A 100 W servo on a robot arm stands on a plate above its belt pulley. Two supports carry that plate, one on each side, and they are also the way for the motor's heat into the cast link below.

For one support, with x measured from the motor's axis:

- The plate's underside lies 35 mm above the link's machined top. The link is an open tub: under each support only two ribs reach that height, one for each thread, 9 mm wide and rounded off 4.5 mm inward of the thread's centre.
- M4 threads in the link, and slots in the plate, at x = ±12 on a line 37 mm beside the axis. The screws pass through from above.
- The belt stays within 22 mm of the axis sideways as far as x = 18.
- Another plate ends at x = -23.
- Heat to carry: about 10 W, with less than 10 K lost on the way.
- 3,000 a year.

Heat decides the material and the section. A solid block of 6061-T6, 36 × 10 mm, keeps 328 mm² beside its two holes. With 167 W/m K it loses 10 × 0.035 / (167 × 0.000328) = 6.4 K. Mild steel of the same size would lose about three times as much. A 10 mm tube round each screw would leave 125 mm² in all, and lose 16.7 K.

The joints take their share too. The block touches the ribs on only about 122 mm², and drawing together toward them costs the heat some 0.6 K. Left dry, the two joints could cost more than the 3 K that remain. Both ends therefore get a thin film of heat-conducting paste when the support is fitted. At 0.02 mm and 1 W/m K it loses 10 × 0.00002 / (1 × 0.000122) = 1.6 K on the ribs, and 0.7 K on the 300 mm² under the slotted plate. That makes 9.3 K in all, just within the 10 K.

The block is sawn from bar. Its two ends are then faced to 35 mm, because both supports must be equally high for the plate to lie flat, and because the paste stays as thin as 0.02 mm only between flat faces. Two 4.5 mm holes run through its full height at x = ±12.

At 36 mm long it ends 5 mm short of the neighbouring plate. At 10 mm wide its inner face lies 32 mm from the axis, 10 mm clear of the belt. It needs no pockets or steps.

The part in FreeCAD (millimetres):

```python
"""Motor riser: x from the motor's axis, y from the screw line 37 mm beside it, z up from the link's top."""

import FreeCAD as App
import Part
from FreeCAD import Vector

CLEAR = {3: 3.4, 4: 4.5, 5: 5.5, 10: 11}
J4_RISER = (36, 10, 35)

RISER_HOLES = [(-12, 0), (12, 0)]

length, width, height = J4_RISER
riser = Part.makeBox(length, width, height, Vector(-length / 2, -width / 2, 0))
bores = [Part.makeCylinder(CLEAR[4] / 2, height, Vector(x, y, 0)) for x, y in RISER_HOLES]

result = riser.cut(bores)
Part.show(result)
```
